Lid of a small toy gearbox. Origin on the output axis, z 0 at the mounting face, inside negative; mm.
- Case meets it at z −11.7, with 5.15 recesses at its screws: (−14.6, 2), (6.7, −25.6), (−18.2, −5.3).
- At the first two, a carrier's 5 mm posts enter from outside to z −11.2. The third 2.3 mm screw only shuts the box.
- Output gear: 10.4 journal through the mounting face; its wheel's top at z −6.4; up to 23 N sideways on its pinion, as far as 4.8 mm outside the face. It also runs on a 2 mm pin from the case, z −9.4 to −2.8.
- Idler: 2 mm pin at (10.4, −6), ending at z −2.8; gear top z −6.2.
- Motor along x: axis y −17.9, z −11.7; can 20.1, flats 15.1, length 25, front at x 1.1; nose 6.15, tail boss 10; solder tags on the −y flat at x −21.4, 4 mm above and below the axis, tips at y −28.
- Some boxes carry an outside 2 mm pin at (−2.5, −13.4).
- Greased; 400,000 a year, four a robot.

Splitting the box on the motor's axis lets lid and case each cradle half the motor, and both draw straight from the mould. The lid is an ABS tray, 11.7 mm deep with 1.5 mm walls, which leaves 0.15 mm over the can. Ribs hold its flat and its nose.

The output turns in a collar 6.1 mm long with a 10.5 mm bore at the face. The 23 N act up to 4.8 mm outside it and the case's pin holds the gear's inner end at z −9.4, so the collar's mouth takes up to 23 × (4.8 + 9.4) / 9.4 = 35 N. Even if only its outer 2 mm bear, that is 35 / (10.4 × 2) = 1.7 MPa, so acetal on greased ABS needs no bush. A short post holds the idler's pin and stops 0.2 mm above its gear.

Two hollow wells take the carrier's posts, so the mounting screws pass through case and lid into the carrier. The third post has its own screw hole, so the box can be closed and run before it is mounted. All three stand 1 mm proud and locate the case.

A 2 mm hole for the outside pin is in every lid, so one tool serves all four boxes.

CAD program (CadQuery, mm):

```python
"""Gearbox lid."""

import math
import cadquery as cq

PIN_DRAFT = 0.7
SHUT_OFF = 5  # the lean of an edge along which cavity and core shut on each other
CORNER_R, ROOT_R = 0.8, 0.5  # inside corners between walls, and the roots of posts and ribs
PILOT_D = 1.85
CLEAR_D = 2.7
WELL_BOSS_D = 7.8
BOSS_D = 5.0
FINE, COARSE = 0.5, 0.8  # modules, at 20 degrees
PINION = 10
WHEEL = 38
WRIST_WHEEL = 24
SHIFT = 0.35
WHEEL_T, PINION_T, GEAR_PIN = 3, 4, (2, 14)
STAGE = FINE * (PINION + WHEEL) / 2
MOTOR_FLATS = 15.1
MOTOR_LENGTH = 25
MOTOR_NOSE = (6.15, 1.6)
MOTOR_TAIL = (10, 2)
MOTOR_TAG = (4, MOTOR_FLATS / 2 + 2.5, -22.5)  # the tip of a solder tag; both stand on one flat of the end cap, with the capacitor between them
WORM_R = 2.6
BOX_WALL, BOX_EDGE_R, BOX_TAIL_R = 1.5, 1.8, 2.6
IDLER_ANGLE, BOX_SPLIT = -30, -11.7
IDLER_AT = (STAGE * math.cos(math.radians(IDLER_ANGLE)), STAGE * math.sin(math.radians(IDLER_ANGLE)))
WORM_Y = IDLER_AT[1] - FINE * (WHEEL / 2 - SHIFT) - WORM_R
MOTOR_X = 1.1
BOX_SCREWS = [(-14.6, 2), (6.7, -25.6)]
BOX_POST_TIP = -11.2
BOX_OWN_SCREW = (-18.2, -5.3)  # it shuts the gearbox before that is mounted
OUTPUT_WHEEL_Z = -9.4
OUTPUT_JOURNAL_D = 10.4
WRIST_AXIS_ANGLE = -100.5
WRIST_CENTRES = COARSE * (PINION + WRIST_WHEEL) / 2


def tan(degrees):
    return math.tan(math.radians(degrees))


def polar(radius, degrees, about=(0, 0)):
    return about[0] + radius * math.cos(math.radians(degrees)), about[1] + radius * math.sin(math.radians(degrees))


def band_outline(circles, h, inset):
    """The outline, at height h, of a band stretched round circles (u, v, radius), which are listed anticlockwise."""
    normals = [math.atan2(b[1] - a[1], b[0] - a[0]) - math.acos((a[2] - b[2]) / math.dist(a[:2], b[:2])) for a, b in zip(circles, circles[1:] + circles[:1])]
    profile = cq.Workplane("XY", origin=(0, 0, h))
    for k, (u, v, radius) in enumerate(circles):
        first = math.degrees(normals[k - 1])
        turn = math.degrees(normals[k] - normals[k - 1]) % 360
        start, middle, end = [polar(radius - inset, first + turn * share, (u, v)) for share in (0, 0.5, 1)]
        profile = profile.lineTo(*start) if k else profile.moveTo(*start)
        profile = profile.threePointArc(middle, end)
    return profile.close().val()


def drafted_band(circles, h0, h1, inset=0):
    """A drafted prism: it has its size at h0 and narrows toward h1."""
    wires = [band_outline(circles, h0, inset), band_outline(circles, h1, inset + abs(h1 - h0) * tan(PIN_DRAFT))]
    return cq.Workplane(obj=cq.Solid.makeLoft(wires, True))


def block(u0, u1, v0, v1, h0, h1, draft=PIN_DRAFT):
    """A drafted block: it has its size at h0 and widens toward h1."""
    spread = 2 * abs(h1 - h0) * tan(draft)
    return (
        cq.Workplane("XY", origin=((u0 + u1) / 2, (v0 + v1) / 2, h0))
        .rect(u1 - u0, v1 - v0)
        .workplane(offset=h1 - h0)
        .rect(u1 - u0 + spread, v1 - v0 + spread)
        .loft(ruled=True)
    )


def peg(u, v, d, tip, root, draft=PIN_DRAFT):
    """A round pin that is d across at its tip and widens by draft toward its root."""
    length = abs(root - tip)
    way = cq.Vector(0, 0, math.copysign(1, root - tip))
    return cq.Workplane(obj=cq.Solid.makeCone(d / 2, d / 2 + length * tan(draft), length, cq.Vector(u, v, tip), way))


def pins(spots, d, h0, h1):
    """Straight round pins."""
    return cq.Workplane("XY", origin=(0, 0, h0)).pushPoints(spots).circle(d / 2).extrude(h1 - h0)


def rooted(feature, floor):
    """A post or rib on its floor, with its root rounded."""
    root = cq.selectors.BoxSelector((-80, -80, floor - 0.05), (80, 80, floor + 0.05), boundingbox=True)
    return (
        cq.Workplane("XY", origin=(0, 0, floor))
        .box(200, 200, 20, centered=(True, True, False))
        .union(feature)
        .edges(root)
        .fillet(ROOT_R)
    )


def nose_rib(spread):
    left, right, low = MOTOR_X + 0.15 - spread, BOX_SCREWS[1][0] + spread, WORM_Y - 14 - spread
    step_x, step_y, high = MOTOR_X + 1.5 + spread, WORM_Y - 4.2 + spread, WORM_Y + 4.2 + spread
    return [(left, high), (left, low), (right, low), (right, step_y), (step_x, step_y), (step_x, high)]


# a tray that stands on the plane of the motor's axis
tail = MOTOR_X - MOTOR_LENGTH - 0.2 - BOX_WALL + BOX_TAIL_R
plan = [(tail, WORM_Y - 9.45 + BOX_TAIL_R, BOX_TAIL_R), (*BOX_SCREWS[1], 4.7), (*IDLER_AT, 11.9), (0, 0, 11.9), (*BOX_SCREWS[0], 4.7), (tail, WORM_Y + 10 - BOX_TAIL_R, BOX_TAIL_R)]

cradle = [
    cq.Workplane("XY", origin=(0, 0, BOX_SPLIT))
    .polyline(nose_rib(0)).close()
    .workplane(offset=-BOX_SPLIT)
    .polyline(nose_rib(-BOX_SPLIT * tan(PIN_DRAFT))).close()
    .loft(ruled=True),
    block(tail - 3, -7, WORM_Y + MOTOR_FLATS / 2 + 0.2, WORM_Y + 8.9, BOX_SPLIT, 0),
]
posts = [peg(*screw, WELL_BOSS_D, BOX_SPLIT - 1, 0) for screw in BOX_SCREWS]

idler_top = BOX_SPLIT + WHEEL_T / 2 + PINION_T
standing = [
    peg(0, 0, OUTPUT_JOURNAL_D + 2.6, OUTPUT_WHEEL_Z + WHEEL_T + 0.3, 0),
    peg(*IDLER_AT, 4.4, idler_top + 0.2, 0),
    peg(*BOX_OWN_SCREW, BOSS_D, BOX_SPLIT, 0),
    block(0, 4.2, -1.2, 1.2, BOX_SPLIT, 0).rotate((0, 0, 0), (0, 0, 1), 155).translate((*BOX_OWN_SCREW, 0)),
]

# The room in the tray. Its corner along the floor is rounded, and so are the roots of the posts and ribs that stand in it.
room = drafted_band(plan, BOX_SPLIT - 1, -BOX_WALL, BOX_WALL).faces(">Z").edges().fillet(CORNER_R)
for feature in [*cradle, *posts, *standing]:
    room = room.cut(rooted(feature, -BOX_WALL))

nose_seat = cq.Workplane("YZ", origin=(MOTOR_X - 1, WORM_Y, BOX_SPLIT)).circle((MOTOR_NOSE[0] + 0.1) / 2).extrude(4)
tail_seat = cq.Workplane("YZ", origin=(tail - 4, WORM_Y, BOX_SPLIT)).circle((MOTOR_TAIL[0] + 0.1) / 2).extrude(5)
tags = MOTOR_X + MOTOR_TAG[2]
window = block(tags - 2.4, tags + 3.5, WORM_Y - 13, WORM_Y - 7, BOX_SPLIT + MOTOR_TAG[0] + 1.5, BOX_SPLIT - 1, SHUT_OFF)  # the window for the motor's tags

lid = (
    drafted_band(plan, BOX_SPLIT, 0)
    .faces(">Z").edges().fillet(BOX_EDGE_R)
    .cut(room)
    .cut(nose_seat)
    .cut(tail_seat)
    .cut(window)
)

lid = lid.union(pins(BOX_SCREWS, BOSS_D, BOX_SPLIT - 1, BOX_SPLIT + 0.2))
lid = lid.union(pins([BOX_OWN_SCREW], BOSS_D, BOX_SPLIT - 1, BOX_SPLIT))
# the cored hole in which a tapping screw cuts its thread
lid = lid.cut(peg(*BOX_OWN_SCREW, PILOT_D + 0.08, BOX_SPLIT - 1.3, -BOX_WALL, -PIN_DRAFT))
lid = lid.cut(peg(0, 0, OUTPUT_JOURNAL_D + 0.1, 0.1, -8))
lid = lid.cut(pins([IDLER_AT], GEAR_PIN[0] + 0.03, -8, -2.6))
for x, y in BOX_SCREWS:
    lid = lid.cut(peg(x, y, BOSS_D + 0.12, BOX_POST_TIP, 1))
lid = lid.cut(pins(BOX_SCREWS, CLEAR_D, -15, 0))
lid = lid.cut(pins([polar(WRIST_CENTRES, WRIST_AXIS_ANGLE)], GEAR_PIN[0] + 0.03, -2, 1))  # for the pin of the claw's crank

result = lid
```
